A pallet conveyor stands on three legs, and the middle one steadies it lengthways. I need the piece that joins this leg to the conveyor's beam.

Heights are from the leg's top, a 60 mm square tube. The beam is 80 mm wide and its middle lies at 60 mm. Two M8 screws cross it there, 40 mm before and behind the leg's centre. Each runs through a steel sleeve, 12 mm outside and 80 mm long, which lies in 13 mm holes in the beam. The chain returns under the beam, 70 mm wide, and its lowest point is at 14 mm; nothing may touch it. Two upright bracing plates, 6 mm thick, are welded to the leg along the track. They reach 120 mm from its centre and should be welded to your piece too.

Reckon with a shove of 500 N along the conveyor, which puts about 160 N m into the joint. There are two conveyors in a cell, so 400 pieces a year.

The chain needs a free path between beam and leg, so I hold the beam by its flanks. A U of 4 mm S235 does it: 80.8 mm inside, with its floor on the leg. The floor's top is at 4 mm, which leaves 10 mm under the chain. The sides rise to 75 mm, 15 mm past the screws.

The U is 250 mm long. The bracing plates end at 120 mm, so they are backed over their whole length, with 5 mm left for the weld at each end.

The 160 N m become 160 / 0.08 = 2 kN at each screw. Tightened to 12 N m, an M8 clamps with about 7.5 kN, and friction on two faces at 0.15 carries 2.2 kN. That is a tenth to spare, and the sleeves inside the beam take more of the clamping than that. The screws must also draw each side in by up to 0.48 mm, at 4.8 kN/mm or less, which costs each of them up to 1.1 kN more. So a full shove can make the joint slip, until screws and sleeves bear against their holes. Each side of the U then takes 1 kN from a screw, or 1000 / (8 x 4) = 31 MPa, which S235 bears easily.

The blank is laser cut with its four 9 mm holes and bent twice, with an inside radius of 4 mm. It is powder coated after welding.

A U of 80 mm inside would have no play on the 80 mm beam, and the coat on its two sides takes about 0.15 mm more, so it wouldn't go over the beam. Mine is bent to 80.8 mm, within 0.3 mm either way, which leaves 0.35 to 0.95 mm of play after coating; the screws then draw the sides in.

The model, in CadQuery:

```python
"""Wide saddle."""

import cadquery as cq

CLEARANCE = {3: 3.4, 4: 4.5, 5: 5.5, 6: 6.6, 8: 9, 10: 11, 12: 13.5, 16: 17.5, 20: 22, 24: 30}

BEAM = 80
BEAM_Z = 700
LEG_TOP = 640
WIDE_SADDLE = 250
SADDLE_WALL = 4
SADDLE_PLAY = 0.4  # on each side of the beam, for the coat and the bending; the screws draw the sides in
SADDLE_HEIGHT = 75

width = WIDE_SADDLE
inside = BEAM + 2 * SADDLE_PLAY

channel = (
    cq.Workplane("XY", origin=(0, 0, SADDLE_WALL))
    .box(inside, width, SADDLE_HEIGHT - SADDLE_WALL, centered=(True, True, False))
    .edges("|Y and <Z")
    .fillet(SADDLE_WALL)
)

holes = (
    cq.Workplane("YZ")
    .pushPoints([(y, BEAM_Z - LEG_TOP) for y in (-40, 40)])
    .circle(CLEARANCE[8] / 2)
    .extrude(BEAM, both=True)
)

result = (
    cq.Workplane("XY")
    .box(inside + 2 * SADDLE_WALL, width, SADDLE_HEIGHT, centered=(True, True, False))
    .edges("|Y and <Z")
    .fillet(2 * SADDLE_WALL)
    .cut(channel)
    .cut(holes)
)
```
